- Holds the front tips of two track frames at a fixed distance and carries a distance sensor that looks down at the stairs.
- Ends: two aluminium end plates, with inner faces 375 mm apart.
- Sensor: hangs under the middle, on two M3 screws 37 mm apart along the bar.
- Behind the bar, castor tyres sweep to about 15 mm from its axis.
- Loads: about 500 N along the bar when the machine turns on the spot; 1,000 N downward at mid-length if someone steps on it.
- Outdoor use, knocks from steps.
- 300 a year.

The step load sets the section. A 15.9 mm square bar of 6061-T6, taken as free at its ends, sees about 160 MPa beside the sensor's holes under 1,000 N, against a yield near 275. The 500 N along it adds 2 MPa.

The square also suits the castors: half of it is 7.9 mm, which leaves 7 mm to the tyres. A flat underside seats the sensor without a bracket.

It is sawn to 375 mm and drilled through in a jig with two 3.4 mm holes, 37 mm apart about the middle. Through holes take screws from above with nuts below, so a damaged thread is never in the bar. The square-cut ends are welded to the end plates.

The model, in FreeCAD:

```python
"""Tie bar, along z from its left end; y points up, x back."""

import FreeCAD as App
import Part
from FreeCAD import Vector

SIDES = (1, -1)  # right, left
CLEAR = {3: 3.4, 4: 4.5, 5: 5.5, 6: 6.6, 8: 9}  # clearance holes, ISO 273
TRACK_X = 217
GAP = 47.625
PLATE_T = 2.66
INNER_X = TRACK_X - GAP / 2 - PLATE_T
TIE_W = 15.875
SENSOR_SCREWS = 37

TIE_EAR_T = 3.04
TIE_L = 2 * (INNER_X - TIE_EAR_T)

bar = Part.makeBox(TIE_W, TIE_W, TIE_L, Vector(-TIE_W / 2, -TIE_W / 2, 0))
for k in SIDES:
    start = Vector(0, -TIE_W / 2, (TIE_L + k * SENSOR_SCREWS) / 2)
    bar = bar.cut(Part.makeCylinder(CLEAR[3] / 2, TIE_W, start, Vector(0, 1, 0)))

result = bar
Part.show(result)
```
